- Balances the handle of a fly reel's spool, so that the reel doesn't shake when a fish runs.
- Datum: the spool's axis. The handle with all its fittings weighs 11.3 g at 51.8 mm radius; this part sits opposite, at the same radius. Balance within 10%.
- It stands on a round boss, 14.8 mm across, in the spool's aluminium front flange, which is 2.5 mm thick with open windows beside the boss.
- The boss has a 6.5 mm hole, countersunk behind for a flush M4 × 6 screw. The screw weighs 1 g, reaches 3.5 mm past the flange, and its cone ends level with the flange's front.
- Knuckles and loose line pass in front, so it should be low and smooth.
- Salt water. 400 a year.

About 10 g must fit on a 14.8 mm boss and stay low. Brass does it with a disc 14.5 mm across and 7.7 mm high: 1,180 mm³ × 8.5 g/cm³ = 10.0 g. With the screw that is 11.0 g against 11.3 g, a 3% difference. In aluminium the same disc would weigh 3.2 g and need three times the height.

It is turned from bar, with a 1.5 mm radius on the front edge so that line and knuckles slide over it. Black paint covers it, partly to keep salt water from bridging brass and aluminium.

The M4 thread goes in from behind, 4.6 mm deep in a 5.7 mm hole, and stays closed at the front. Its mouth is countersunk to 5.4 mm. Without that, the end of the screw's cone could jam in the first thread before the flange is clamped.

The part in CadQuery (millimetres):

```python
"""Counterweight.

The origin is on the part's own axis, 51.8 mm from the spool's. z = 0 is the back, which sits on the flange, and z points to the front.
"""

import cadquery as cq

WEIGHT_D, WEIGHT_T = 14.5, 7.7
WEIGHT_TAP, WEIGHT_DRILL = 4.6, 5.7
WEIGHT_SINK_D = 5.4  # clears the screw's cone and thread run-out, so that it clamps the flange

weight = (
    cq.Workplane("XY")
    .circle(WEIGHT_D / 2)
    .extrude(WEIGHT_T)
    .faces(">Z")
    .edges()
    .fillet(1.5)
    .faces("<Z")
    .workplane(origin=(0, 0, 0))
    .cboreHole(2 * 1.65, 2 * 2, WEIGHT_TAP, WEIGHT_DRILL)
    .faces("<Z")
    .workplane(origin=(0, 0, 0))
    .cskHole(2 * 2, WEIGHT_SINK_D, 90, WEIGHT_TAP)
)

result = weight
```
